- Needed: the part that holds the far end of a lead screw against its thrust and sets the screw's end play to 0.4 mm. 10,000 a year.
- Datum: the greased end face of a loose steel sleeve on the screw, 22 mm outside, 15.25 mm bore. The part bears and rubs on this face.
- The screw's end is M12 × 1.75, threaded from 1.5 to 18.5 mm beyond the datum. Its shoulder stays 2 mm short of the datum, so it gives no stop.
- A 4 × 24 mm roll pin crosses the screw 10 mm beyond the datum and keeps the setting.
- Thrust is 2.9 kN. At friction 0.1 the screw's thread drives back with 0.25 N mm per newton of thrust; friction on the datum face must hold it.
- It is set with a spanner and a feeler gauge, in an oily, damp workshop.

With no shoulder to stop against, this nut can be set anywhere on its thread, then has to stay there while it rubs under 2.9 kN.

- **Thrust collar.** A round collar of 19 mm reaches past the sleeve's 15.25 mm bore. The ring between them carries 2900 N / 101 mm² = 29 MPa. Its mean radius is 8.6 mm, so at friction 0.1 it resists with 0.86 N mm per newton, against the 0.25 that drives back. The collar is 1.5 mm high and keeps the hexagon off the sleeve.
- **Hexagon.** At 24 mm across flats it takes a standard spanner, and the roll pin ends flush. It is 17 mm long, which leaves 6.5 mm of steel on each side of the pin.
- **Making.** C10C is cold formed, tapped M12, blackened and oiled. It stays soft, so the pin hole can be drilled through nut and screw together once the play is set. The holes then line up at any setting.

The part in build123d (millimetres):

```python
"""End nut."""

from math import radians, tan
from build123d import *

UP = (Align.CENTER, Align.CENTER, Align.MIN)
END_D = 12
HEX_AF, HEX_L, ROLL_PIN_D = 24, 17, 4  # ISO 272 spanner size
COLLAR_D = {"crank": 21, "far": 19}
COLLAR_L = {"crank": 3.5, "far": 1.5}


def pin_place(end):
    return Pos(0, 0, COLLAR_L[end] + HEX_L / 2) * Rot(90, 0, 0)


def hexagon_rim(flats, height):
    """The turned outline that chamfers a hexagon's corners at 30 degrees."""
    face, rim = flats / 2 - 0.2, 0.58 * flats
    drop = (rim - face) * tan(radians(30))
    return [(face, 0), (rim, drop), (rim, height - drop), (face, height)]


def hexagon(flats, height):
    with BuildPart() as part:
        with BuildSketch():
            RegularPolygon(flats / 2, 6, major_radius=False)
        extrude(amount=height)
        with BuildSketch(Plane.XZ):
            Polygon((0, 0), *hexagon_rim(flats, height), (0, height), align=None)
        revolve(axis=Axis.Z, mode=Mode.INTERSECT)
    return part.part


end = "far"

body = Pos(0, 0, COLLAR_L[end]) * hexagon(HEX_AF, HEX_L)
with BuildPart() as nut:
    Cylinder(COLLAR_D[end] / 2, COLLAR_L[end], align=UP)
    add(body)
    Hole(END_D / 2)
    with Locations(pin_place(end)):
        Hole(ROLL_PIN_D / 2)

result = nut.part
```
